The electrics of a therapy table hang in an opening, 370 × 300 mm, in its bottom sheet, and must come out downward as one unit. From the opening's centre, M4 nuts sit in the sheet at x = ±193.5 mm, y = 0 and ±115 mm. The unit carries a power supply (215 × 115 mm, centre -40, 87; M4 holes 150 × 50 mm, screws at most 4 mm deep), a computer (115 × 107 mm, centre -115, -85; M4 on a 75 mm square) and a circuit board (130 × 100 mm, centre 85, -85; four standoffs on 120 × 90 mm). They weigh about 1.3 kg and need air and an earthed base. 100 tables are built yearly.

A flat plate does it all: it holds the units, closes the opening and drops out with six screws. It is aluminium 5052-H32, cut by laser with no bends. Its metal is left bare, so the supply's case earths it.

At 404 × 334 mm it laps the opening by 17 mm all round, enough for the screws. With 2 mm of thickness it sags about 1 mm under 1.3 kg, even if only two sides carried it. The same 2 mm lets a 5 mm screw enter the supply by 3 mm, inside its 4 mm limit.

Between the supply and the two lower units runs a free strip about 60 mm wide. A row of 22 slots, 40 × 4 mm, lies there and lets in air through about 34 cm² without any unit covering it.

The part in CadQuery (millimetres):

```python
"""Tray. The opening's centre is at x = 0, y = 15 here, and the face that carries the units is z = -100."""

import cadquery as cq

CLEAR = {3: 3.4, 4: 4.5, 5: 5.5, 6: 6.6, 8: 9, 10: 11}
RIVET_NUTS = {4: (6, 9, 1, 11, 4.5, 4.7), 5: (7, 10, 1, 13, 5.5, 5.6)}  # by thread: hole, head, head's height, length, threaded length, neck
RIVET_HEAD = {d: sizes[2] for d, sizes in RIVET_NUTS.items()}
STANDOFF_HOLE = 4.2
SHEET_T = 1.5
VENT_L = 40
VENT_W = 4
VENT_PITCH = 12
FRAME_H = 20
BED_T = 19.5
BED_TOP = -58
FRAME_TOP = BED_TOP - BED_T
FRAME_UNDER = FRAME_TOP - FRAME_H
COVER_TOP = FRAME_UNDER - RIVET_HEAD[4]
TRAY_W, TRAY_L, TRAY_T, TRAY_V, TRAY_LAP = 404, 334, 2, 15, 17
TRAY_TOP = COVER_TOP - SHEET_T
TRAY_SCREWS = [(s * (TRAY_W - TRAY_LAP) / 2, TRAY_V + k * 115) for s in (-1, 1) for k in (-1, 0, 1)]
SUPPLY_AT, COMPUTER_AT, BOARD_AT = (-40, 102), (-115, -70), (85, -70)
VESA = 75
BOARD_W = 130
BOARD_L = 100
BOARD_RIM = 5
BOARD_HOLES = [(s * (BOARD_W / 2 - BOARD_RIM), k * (BOARD_L / 2 - BOARD_RIM)) for s in (-1, 1) for k in (-1, 1)]


def pattern(middle, offsets):
    return [(middle[0] + x, middle[1] + y) for x, y in offsets]


def square(side):
    return [(s * side / 2, k * side / 2) for s in (-1, 1) for k in (-1, 1)]


POWER_SUPPLY_ENCLOSED_HOLES = [[-75.0, -25.0], [-75.0, 25.0], [75.0, -25.0], [75.0, 25.0]]  # threaded holes in the base, x and y

tray = (
    cq.Workplane("XY", origin=(0, TRAY_V, TRAY_TOP))
    .rect(TRAY_W, TRAY_L)
    .extrude(-TRAY_T)
    .edges("|Z")
    .fillet(8)
    .faces(">Z")
    .workplane(origin=(0, 0, TRAY_TOP))
    .pushPoints(TRAY_SCREWS + pattern(SUPPLY_AT, POWER_SUPPLY_ENCLOSED_HOLES) + pattern(COMPUTER_AT, square(VESA)))
    .hole(CLEAR[4])
    .faces(">Z")
    .workplane(origin=(0, 0, TRAY_TOP))
    .pushPoints(pattern(BOARD_AT, BOARD_HOLES))
    .hole(STANDOFF_HOLE)
    .faces(">Z")
    .workplane(origin=(0, TRAY_V, TRAY_TOP))
    .rarray(VENT_PITCH, 1, 22, 1)
    .slot2D(VENT_L, VENT_W, 90)
    .cutThruAll()
)

result = tray
```
